This sleeve is clamped in a robot's tooling plate and guides the sliding stem of a small suction cup holder; 20,000 are needed a year, each under 3 g. Heights run from its lower end, where an 8 mm collar lands: a 5 × 6 × 5 mm bush sits flush there, a 4.97 mm stem rises to 7.6 mm, a spring 4.7 mm outside pushes up at 11.6 mm round a 2.97 mm pin, a 3 × 4.5 × 3 mm bush fills 12.1 to 15.1 mm, and a retaining ring 6.4 mm outside lands at 16.1 mm with 80 N, the pin's 4.7 mm head reaching 0.4 mm below it. The plate (8.4 mm hole, 1.5 to 3 mm thick) rests at 6.8 mm under a 1.6 mm washer and a 4 mm high M8 × 1 nut, 13 mm across flats, tightened to 4 N m.

The nut sets the strength. Between the M8 × 1 thread's 6.77 mm core and a 5.1 mm spring pocket, 15.6 mm² remain. At 4 N m and a nut factor of 0.18 the nut pulls about 2,780 N, so the wall sees 180 MPa. 7075-T6 carries that and keeps the sleeve near 2 g; steel would weigh over 5 g.

It is turned from 13 mm hexagon bar, so the 2.5 mm flange under the plate takes the same spanner as the nut. The pocket clears the spring by 0.2 mm a side and lets the stem pass.

A 0.5 mm rib with a 3.3 mm bore separates pocket and upper bush: the spring bears on one side and the bush on the other, and the pin passes freely. Above the bush, a recess 5.1 mm wide and 1 mm deep leaves 0.6 mm under the pin's head, so the ring lands first. The tip's 0.8 mm chamfer leaves a 6.4 mm face, as wide as the ring. Slim lead-in cones start both bushes.

The part in build123d (millimetres):

```python
"""Guide sleeve."""

from math import radians, tan
from build123d import *

LEAD_IN, LEAD_ANGLE = 0.3, 20
LEAD_STEP = LEAD_IN * tan(radians(LEAD_ANGLE))
FACE_INSET = 0.1  # a hexagon's chamfer starts this far inside its flats
PAST_CORNERS = 1.2  # and ends at this multiple of its width
LOWER_D = 6
LOWER_L = 5
UPPER_D = 4.5
UPPER_L = 3
MOUNT_D = 8
MOUNT_AF = 13
MOUNT_CHAMFER = 15  # degrees
NOSE_D, NOSE_L, NOSE_CHAMFER = 8, 4.3, 0.5
FLANGE_H = 2.5
PLATE_GAP = 2.9
TIP_H = 0.8
POCKET_D = 5.1  # leaves 15.6 mm2 under the thread, 180 MPa with the nut at 4 N m
RIB_BORE, RIB_T = 3.3, 0.5  # the spring bears on it from below, the upper bush from above
RECESS_D, RECESS_H = 5.1, 1  # keeps the pin's head and its root off the longest bush, so that the ring lands on the tip
WASHER_T = 1.6
NUT_H = 4
GUIDE_L = NOSE_L + FLANGE_H + PLATE_GAP + WASHER_T + NUT_H + TIP_H
UPPER_UP = GUIDE_L - RECESS_H - UPPER_L
POCKET_L = UPPER_UP - RIB_T
UP = (Align.CENTER, Align.CENTER, Align.MIN)
DOWN = (Align.CENTER, Align.CENTER, Align.MAX)


def rim(part, d, z):
    """The circular edges of diameter d at height z."""
    return [e for e in part.edges().filter_by(GeomType.CIRCLE) if abs(2 * e.radius - d) < 1e-4 and abs(e.arc_center.Z - z) < 1e-4]


def lead_in(part, d, z):
    """Chamfers the rim of diameter d at height z with the slim cone that leads a fit in."""
    edges = rim(part, d, z)
    wall = next(f for f in part.faces().filter_by(GeomType.CYLINDER) if edges[0] in f.edges())
    chamfer(edges, LEAD_IN, LEAD_STEP, reference=wall)


def hexagon(af, height, angle):
    """A length of hexagon bar on z = 0, its corners on x, chamfered at both ends."""
    face_r, out_r = af / 2 - FACE_INSET, af * PAST_CORNERS / 2
    drop = (out_r - face_r) * tan(radians(angle))
    with BuildPart(mode=Mode.PRIVATE) as bar:
        with BuildSketch():
            RegularPolygon(af / 2, 6, major_radius=False)
        extrude(amount=height)
        with BuildSketch(Plane.XZ):
            Polygon((0, 0), (face_r, 0), (out_r, drop), (out_r, height - drop), (face_r, height), (0, height), align=None)
        revolve(axis=Axis.Z, mode=Mode.INTERSECT)
    return bar.part


bar = hexagon(MOUNT_AF, FLANGE_H, MOUNT_CHAMFER)
with BuildPart() as guide:
    Cylinder(NOSE_D / 2, NOSE_L, align=UP)
    with Locations((0, 0, NOSE_L)):
        add(bar)
        Cylinder(MOUNT_D / 2, GUIDE_L - NOSE_L, align=UP)
    chamfer(rim(guide, NOSE_D, 0), NOSE_CHAMFER)
    chamfer(rim(guide, MOUNT_D, GUIDE_L), TIP_H)
    for d, depth in ((RIB_BORE, GUIDE_L), (POCKET_D, POCKET_L), (LOWER_D, LOWER_L)):  # from the nose
        Cylinder(d / 2, depth, align=UP, mode=Mode.SUBTRACT)
    with Locations((0, 0, GUIDE_L)):  # from the tip
        Cylinder(UPPER_D / 2, RECESS_H + UPPER_L, align=DOWN, mode=Mode.SUBTRACT)
        Cylinder(RECESS_D / 2, RECESS_H, align=DOWN, mode=Mode.SUBTRACT)
    lead_in(guide, LOWER_D, 0)
    lead_in(guide, UPPER_D, GUIDE_L - RECESS_H)

result = guide.part
```
